A rocking axle beam passes through an open fork in each frame rail of a robot. A block on each side of the beam keeps it from moving fore and aft when a caster hits a step.

- Datum: the beam's middle plane, at the rail's top edge. The beam is 20 thick and the fork 28 wide.
- The block lies flat on the rail's face. The rail, 6 thick, has M8 threads 25.3 from the datum plane, at 12 and 36 below its top edge.
- The beam's underside moves between 12 and 36 below that edge as it rocks.
- Play to the beam: 0.3 on each side, although welding scatters the beam's place by up to 2 either way.
- Push from the beam: up to 2.3 kN. Slow rubbing, greased at assembly, some dust.
- Quantity: 800 a year.

Steel on steel would scuff here, so the block is phosphor bronze. Drawn flat bar already has a smooth edge, and that edge can be the running face. The block is sawn off at 48 mm from 30 x 10 bar, and only its two slots are milled.

At 48 mm the block covers the beam's underside in every position. With the beam at its highest, 12 mm of height still touches: 2,300 / (12 x 10) = 19 MPa.

The slots are 9 wide and 13 long, so the block shifts 2 mm either way on its M8 screws and is set to the beam with a 0.3 mm feeler. Friction alone doesn't surely hold it there. With the beam at its highest, the push acts 6 mm below the rail's top edge, above both screws, so the upper one takes 2.3 x 30 / 24 = 2.9 kN. At about 16 kN of clamping force that needs a coefficient of 2.9 / 16 = 0.18, and with grease under the block it may be only 0.1.

So the rail's designer is asked for a steel stop behind each block: a bar 40 long, 10 high off the rail's face and 6 thick, welded on upright at the block's mid-height, with its near face 43 from the datum plane. It is welded along its far side and at both ends only, because a bead on the near side would stand in the way of the block and its shims. Steel shims glued to the block's back fill the gap, 0.7 to 4.7 mm, and the push goes straight into the stop. Stop and shims are pieces of their own, and the block isn't fitted to a rail that lacks the stop.

The part in CadQuery (millimetres):

```python
"""Beam guide."""

import cadquery as cq

CLEAR = {3: 3.4, 4: 4.5, 5: 5.5, 6: 6.6, 8: 9, 10: 11, 12: 12.5}
BEAM_GUIDE = (30, 48, 10)
BEAM_GUIDE_SCREW = 12
BEAM_GUIDE_SLOT = 4
BEAM_GUIDE_HOLES = [(0, -BEAM_GUIDE_SCREW), (0, BEAM_GUIDE_SCREW)]


def make_beam_guide():
    """It lies on a rail with z = 0. Its middle, x = y = 0, is 25.3 from the beam's middle plane and 24 below the rail's top edge.

    x runs fore and aft, y along the rail's height. Its slots take up the beam's thickness and the scatter of welding, 2 each way.
    Shims on its back pass the beam's push to a stop on the rail."""
    return (
        cq.Workplane("XY")
        .box(*BEAM_GUIDE, centered=(True, True, False))
        .faces(">Z")
        .workplane(origin=(0, 0, 0))
        .pushPoints(BEAM_GUIDE_HOLES)
        .slot2D(BEAM_GUIDE_SLOT + CLEAR[8], CLEAR[8])
        .cutThruAll()
    )


result = make_beam_guide()
```
